Cleaned air leaves a removable dust box through a slot in its front wall, 58 × 7 mm with 1.5 mm corners. It is a joint in two places: inside, between the filter's frame and the wall, and outside, between the wall and a fixed duct. Both neighbours have the same slot, in line with it. The faces are flat and parallel, about 2.1 mm apart in both places. The box slides in square to these faces and is pulled out daily, so the outer joint opens and closes each time. The filter's frame is lowered into the open box from above, along the wall. Flat surface is at least 64 mm wide and 13 mm high round the slot, centred on it. Little force is wanted, since the box is pushed in by thumb. Two per machine make 100,000 a year.

Both gaps are alike, so one piece serves both joints. The box closes straight onto the outer seal without rubbing, which suits soft foam, and foam needs little thumb force. The inner seal does rub: it stands 0.9 mm proud of its gap and slides down the wall with the filter's frame. Its lower edge can catch on the wall's rim, and again on the edge of the wall's slot, into which the foam springs as it passes. So a thin plastic card, wider than the seal, is held against the wall over rim and slot while the frame is lowered, and then drawn out upward; it is slid in again before the frame is lifted out.

I die cut a frame of 64 × 13 mm, the full flat surface. Its window is the slot itself, 58 × 7 mm with 1.5 mm corners, so nothing hangs in the air stream. That leaves 3 mm of foam all round.

It is 3 mm thick. In a gap of 2.1 mm it is squeezed by 30%, and it still touches if the box stops a few tenths short. One face is taped: to the fixed duct outside, and to the filter's frame inside, so neither seal is lost when the box is emptied.

CAD program (CadQuery, mm):

```python
"""Port seal. Foam frame on each side of the bin's upper port"""

import cadquery as cq

SHEET_CORNER = 1.5
UPPER_PORT = (58, 7)

PORT_SEAL = (64, 13, 3)


def pad(length, width, t):
    return cq.Workplane("XY").rect(length, width).extrude(t).edges("|Z").fillet(SHEET_CORNER)


seal = pad(*PORT_SEAL).cut(pad(*UPPER_PORT, PORT_SEAL[2]))

result = seal
```
